This double gear is the middle link of a small reduction gearbox for a toy-sized robot. It idles on the output shaft, which turns more slowly in the same direction. Datum: its back face at z = 0, on the shaft's axis; mm.

- Shaft: acetal, 5.4 diameter, 200 rpm; the gear itself turns at 840 rpm.
- Driven by a 12-tooth pinion, z −0.3 to 2.1, axis 12 away. The wheel moulded with that pinion, 17.6 in diameter, runs under the back face with its top at z −0.3.
- Drives a 28-tooth wheel, z 2.2 to 4.0, on that same 12 mm axis.
- Teeth: module 0.5, 20 degrees; the pinion is shifted +0.3, the wheel −0.3.
- Torque: 0.019 N m at stall.
- Thrust faces: a boss of 8.2 diameter at z −0.1, cut away on the side where that 17.6 wheel passes, and another gear at z 4.4.
- Housing walls stand 10.1 from the axis.
- Silicone grease, indoors.
- 10,000 pieces a year.

The 12 mm centre distance settles the teeth. At module 0.5 each pair must total 48, so the wheel has 36 teeth and the pinion 20. Their shifts are the opposite of their partners', which keeps the distance exact.

Acetal is moulded in one piece, since it slides well on the greased shaft and needs no cutting at this volume. The shaft and the mating gears are acetal too, and that pair wears fast when dry, so the bore, the thrust faces and the teeth must have their grease. The wheel is 1.8 mm thick and the whole gear 4.3 mm, so 0.1 mm of play stays at each end. The 5.52 bore leaves 0.12 mm on the shaft, and 1.8 mm of wall under the pinion's teeth.

At stall the pinion pushes with 0.019 / 0.005 = 3.8 N. Over 1.8 mm of contact its teeth see 3.8 / (1.8 x 0.5 x 0.3) = 14 MPa, well within acetal's strength.

The gate sits in a well 0.3 mm deep, 6.5 mm from the axis. Its stub therefore stays inside the well, clear of the 17.6 wheel that passes 0.3 mm under the back face, and outside the thrust boss.

The part in CadQuery (millimetres):

```python
"""Second gear."""

import math
import cadquery as cq

MODULE, PRESSURE, SHIFT, BACKLASH = 0.5, 20, 0.3, 0.08
ADDENDUM, STUB_ADDENDUM, DEDENDUM = 1, 0.9, 1.25  # in modules; the pinions, and the wheel that meets the 9 teeth, are stubbed
STAGES = [(9, 34), (12, 36), (20, 28), (12, 36)]  # pinion, wheel
LEAD_IN = 0.3
GEAR_W = 1.8
CLUSTER_H = (4.2, 4.3, 4.7)
GATE_X, GATE_WELL = (4.5, 6.5, 4.7), (2.2, 0.3)  # each cluster is gated in a well in its back
SHAFT_BORE = 5.52


def gear_outline(teeth, shift, turn=0, addendum=STUB_ADDENDUM):
    """Involute teeth, the first on +x turned by turn pitches; each flank is the arc through three points of the involute."""
    alpha, pitch_r = math.radians(PRESSURE), MODULE * teeth / 2
    base, tip, root = pitch_r * math.cos(alpha), pitch_r + MODULE * (addendum + shift), pitch_r - MODULE * (DEDENDUM - shift)
    involute = lambda a: math.tan(a) - a
    half = lambda r: (MODULE * (math.pi / 2 + 2 * shift * math.tan(alpha)) - BACKLASH / 2) / (2 * pitch_r) + involute(alpha) - involute(math.acos(min(base / r, 1)))
    start = max(base, root)

    def at(r, side, k):
        angle = 2 * math.pi * (k + turn) / teeth + side * half(r)
        return r * math.cos(angle), r * math.sin(angle)

    outline = cq.Workplane("XY").moveTo(*at(root, -1, 0))
    for k in range(teeth):
        if k > 0:
            outline = outline.lineTo(*at(root, -1, k))
        if start > root:
            outline = outline.lineTo(*at(start, -1, k))
        outline = (
            outline.threePointArc(at((start + tip) / 2, -1, k), at(tip, -1, k))
            .lineTo(*at(tip, 1, k))
            .threePointArc(at((start + tip) / 2, 1, k), at(start, 1, k))
        )
        if start > root:
            outline = outline.lineTo(*at(root, 1, k))
    return outline.close()


stage = 1
bore = SHAFT_BORE

wheel = gear_outline(STAGES[stage][1], -SHIFT, 0.5, ADDENDUM if stage else STUB_ADDENDUM).extrude(GEAR_W)
pinion = gear_outline(STAGES[stage + 1][0], SHIFT).extrude(CLUSTER_H[stage])
gate_well = cq.Solid.makeCone(
    GATE_WELL[0] / 2, GATE_WELL[0] / 2 - GATE_WELL[1], GATE_WELL[1], pnt=cq.Vector(GATE_X[stage], 0, 0)
)

gear = (
    wheel.union(pinion)
    .faces(">Z")
    .workplane(origin=(0, 0, CLUSTER_H[stage]))
    .cskHole(bore, bore + 2 * LEAD_IN, 90)
    .cut(cq.Workplane(obj=gate_well))
)

result = gear
```
